Grip for the driven wheel of a 9.4 kg robotic mower, on wet lawns sloping up to 35 %.

Along the axle, measure from the tyre's inner face, outward.

- Rim: glass-filled polypropylene, 161.4 mm across at 1 mm and 162.2 mm at 40 mm, where it ends.
- The axle must run 103 mm above firm ground.
- A trim ring 156 mm across sits in the wheel's outer side; keep 0.5 mm clear of it for its gate mark.
- The wheel arch comes within 110 mm of the axle. Across, there is room from −3 to 45 mm.
- Each wheel carries 36 N and drives with up to 4.5 N m, both ways.
- The tyre must not slip on the rim, nor come off it.
- Sun, water, soil and clippings, for five seasons.
- 120,000 a year.

A smooth tread slides on wet grass, so this one digs in. A 174 mm band carries 65 spikes, 16 mm high, that reach the 103 mm radius. They stand in 26 columns of three and two in turn, so that the spikes of one column roughly face the gaps of the next.

At 4.5 N m the tread pushes with 44 N. If a column of two takes it all, each spike bends under 22 N, with about 2.3 MPa halfway down. For that the spikes taper, from 12.5 × 7.2 mm at the band to 5.2 × 4.4 mm at the tip.

TPE is injected straight onto the rim. A grade made for polypropylene bonds to it, so there is neither glue nor slip. A lip also folds over the rim's outer edge, down to 157.2 mm across, which leaves 0.6 mm round the trim ring. The spikes point in all directions, so the mould needs slides that draw outward.

CAD program (CadQuery, mm):

```python
"""Tyre."""

import cadquery as cq

WHEEL_R, TYRE_R, RIM_R, RING_R = 103, 87, 80.7, (75, 78)
WHEEL_W = 43
COLUMNS = 26

WHEEL_RIM, TYRE_LIP = [(1, RIM_R), (WHEEL_W - 3, RIM_R + 0.4)], RING_R[1] + 0.6
SPIKE_ROWS = [(4.7, 21.5, 38.3), (12, 33)]   # across the tread, in the columns of three and of two
SPIKE = [(TYRE_R - 1, 6.5, 3.7), (WHEEL_R - 0.05, 2.6, 2.2)]    # foot and tip: radius, half length, half width

(z0, r0), (z1, r1) = WHEEL_RIM
tyre = (
    cq.Workplane("XZ")
    .polyline([
        (r0, z0), (r0, 0), (TYRE_R - 0.8, 0), (TYRE_R, 0.8), (TYRE_R, WHEEL_W - 0.8),
        (TYRE_R - 0.8, WHEEL_W), (TYRE_LIP, WHEEL_W), (TYRE_LIP, z1), (r1, z1),
    ])
    .close()
    .revolve(360, (0, 0, 0), (0, 1, 0))
)

(foot_r, foot_a, foot_b), (tip_r, tip_a, tip_b) = SPIKE
for k, rows in enumerate(SPIKE_ROWS):
    for z in rows:
        spike = (
            cq.Workplane("YZ", origin=(foot_r, 0, z))
            .rect(2 * foot_a, 2 * foot_b)
            .workplane(offset=tip_r - foot_r)
            .rect(2 * tip_a, 2 * tip_b)
            .loft(ruled=True)
            .val()
        )
        spikes = (
            cq.Workplane("XY")
            .polarArray(0, 360 / COLUMNS * k, 360, COLUMNS // 2)
            .eachpoint(lambda loc: spike.moved(loc), True, combine=False)
        )
        tyre = tyre.union(spikes)

result = tyre
```
